A toy crab raises two arms beside its face. They do no work: a child sets them by hand and may pin other kit pieces to them. Please design one arm that serves left and right.

- It hangs on a fixed pin: 4.8 mm shank, 5.1 mm over its sprung ribs. The collar at its root, 5.6 mm wide, stands 0.75 mm in front of the joint plane. The lip at its tip, 5.4 mm across, needs a counterbore 0.8 mm deep, starting 7.1 mm from the joint plane.
- The arm occupies one 8 mm layer, from 0.1 to 7.9 mm in front of that plane.
- It swings from level to 104 degrees. In the same layer, the controller's side stands 12.1 mm inward of the pin; the top edge of the level lower arm runs 4.1 mm below the pin, and bends up from 38 mm out.
- Upright, it must stay below the controller's top, 44 mm above the pin; it should reach at least 28 mm.
- Further holes follow the kit's grid: 8 mm apart, 4.9 mm wide, usable from both faces.
- The pin's friction alone holds the pose, so keep the arm light.
- 60,000 a year, for children from six up, dropped often.

A straight beam of five holes does all of this. The holes span 32 mm, and with its rounded end the upright arm reaches 35.9 mm above the pin, under the 44 mm limit. Level, it clears the lower arm by 0.2 mm; at 104 degrees its tip clears the controller's side by 12.1 - 32 sin 14° - 3.9 = 0.46 mm. Being symmetrical, it fits either side and either way round.

ABS is tough enough for drops and keeps the 4.9 mm holes true, and moulding suits the number. The section is 7.8 mm square, as the layer and the lower arm allow. Counterbores on both faces take a pin's collar or lip from either side. They are notched, 6.3 mm wide across the notches and 5.8 mm across the ridges between them, which still clears the 5.6 mm collar.

A solid bar would be heavy and would sink as it cools. Pockets 3 mm deep in both faces leave side walls of 1.15 mm, a web of 1.8 mm and a ring round each hole. At about 1.3 g, with its centre 16 mm from the pin, the arm turns with only 0.2 N mm. Edges are rounded by 0.25 mm for small hands.

The model, in build123d:

```python
"""Upper arm, along +X from the pin's hole at the origin. Z = 0 is its mid-plane, 4 mm in front of the joint plane."""

import math
from functools import cache
from build123d import *

PITCH = 8
BEAM_W, BEAM_T = 7.8, 7.8
HOLE_D, HOLE_LAND = 4.9, 3.2
SEAT_DEPTH = 0.8  # counterbore for collars and lips
PLAIN_SEAT_D, SEAT_D, NOTCHES, NOTCH_D = 6.2, 6.3, 12, 2.1
RING_D = 7.1  # barrel round a pin hole
SIDE_WALL = 1.15
POCKET_DEPTH = 3.0
EDGE_R = 0.25
DRAFT, CASE_DRAFT = 1, 0.6
CROSS_D, CROSS_ARM, CROSS_GRIP, CROSS_MOUTH = 4.8, 1.86, 4.62, 0.08  # for beams with cross holes; this arm has none
SLIT = 1.0
GRIP = BEAM_T - 2 * SEAT_DEPTH  # length of a hole between its counterbores
SIDES = (-1, 1)
BASE = (Align.CENTER, Align.CENTER, Align.MIN)


def polar(r, degrees):
    return r * math.cos(math.radians(degrees)), r * math.sin(math.radians(degrees))


@cache
def cross(d=CROSS_D, arm=CROSS_ARM, grip=CROSS_GRIP):
    """A cross of arms that span d along X and grip along Y."""
    with BuildSketch() as sketch:
        for span, turn in ((d, 0), (grip, 90)):
            with BuildSketch():
                Circle(span / 2)
                Rectangle(2 * span, arm, rotation=turn, mode=Mode.INTERSECT)
    return sketch.sketch


def drafted(sketch, start, end, draft=DRAFT):
    """The sketch drawn from Z = start to Z = end, narrowing on its way."""
    with BuildPart() as part:
        extrude(sketch, abs(end - start), dir=(0, 0, 1), taper=draft)
    return Pos(0, 0, start) * (part.part if end > start else part.part.mirror(Plane.XY))


def both_ways(sketch, start=0.0, end=BEAM_T / 2, draft=DRAFT):
    """The same on each side of a parting at Z = 0."""
    return [drafted(sketch, side * start, side * end, draft) for side in SIDES]


@cache
def pin_hole(notched=True, seats=SIDES, parted=True):
    """The room of a pin hole along Z, with a counterbore on each of the given sides; parted: two core pins meet in its gripping land, and have draft behind it."""
    with BuildSketch() as seat:
        if notched:
            Circle(SEAT_D / 2 - NOTCH_D / 2)
            with PolarLocations(SEAT_D / 2 - NOTCH_D / 2, NOTCHES):
                Circle(NOTCH_D / 2)
        else:
            Circle(PLAIN_SEAT_D / 2)
    with BuildPart() as room:
        Cylinder(HOLE_D / 2, PITCH)
        if parted:
            mouth = (PITCH - HOLE_LAND) / 2
            with Locations((0, 0, HOLE_LAND / 2)):
                Cone(HOLE_D / 2, HOLE_D / 2 + mouth * math.tan(math.radians(2 * DRAFT)), mouth, align=BASE)
            mirror(about=Plane.XY)
        for side in seats:
            add(drafted(seat.sketch, side * PITCH / 2, side * GRIP / 2, 2 * DRAFT * parted))
    return room.part


def outline(path, width):
    """A round-ended band of that width along the corners of a path."""
    with BuildSketch() as band:
        for a, b in zip(path, path[1:]):
            run = Vector(b) - Vector(a)
            with Locations(Vector(a) + run / 2):
                SlotCenterToCenter(run.length, width, rotation=math.degrees(math.atan2(run.Y, run.X)))
    return band.sketch


first = 5
second = 1
bend = 0
keyed = ()

holes = [(k * PITCH, 0) for k in range(first)]
corner = holes[-1]
holes += [(corner[0] + polar(k * PITCH, bend)[0], polar(k * PITCH, bend)[1]) for k in range(1, second)]
path = [holes[0], corner, holes[-1]] if second > 1 else [holes[0], corner]
ends = [Location(holes[k], 180 + bend if k else 0) for k in keyed]
with BuildSketch() as pockets:
    add(outline(path, BEAM_W - 2 * SIDE_WALL))
    with Locations(*holes):
        Circle(RING_D / 2, mode=Mode.SUBTRACT)
with BuildSketch() as keyway:
    add(cross(CROSS_D + CROSS_MOUTH, CROSS_ARM + CROSS_MOUTH, CROSS_GRIP + CROSS_MOUTH))
    Rectangle(PITCH / 2, SLIT + CROSS_MOUTH, align=(Align.MIN, Align.CENTER))  # not cut in this arm, as keyed is empty
windows = [face for face in pockets.faces() if any(math.dist(holes[k], tuple(face.center())[:2]) < PITCH for k in keyed)]
cored = [face for face in pockets.faces() if face not in windows]
with BuildPart() as part:
    add(both_ways(outline(path, BEAM_W)))
    fillet(part.edges().group_by(Axis.Z)[0] + part.edges().group_by(Axis.Z)[-1], EDGE_R)
    add(both_ways(Sketch(cored), BEAM_T / 2, BEAM_T / 2 - POCKET_DEPTH), mode=Mode.SUBTRACT)
    with Locations(*[h for h in holes if h not in [holes[k] for k in keyed]]):
        add(pin_hole(), mode=Mode.SUBTRACT)
    if ends:
        add(both_ways(Sketch(windows), BEAM_T / 2, 0), mode=Mode.SUBTRACT)
        with Locations(*ends):
            add(both_ways(keyway.sketch, BEAM_T / 2, 0, CASE_DRAFT), mode=Mode.SUBTRACT)

result = part.part
```
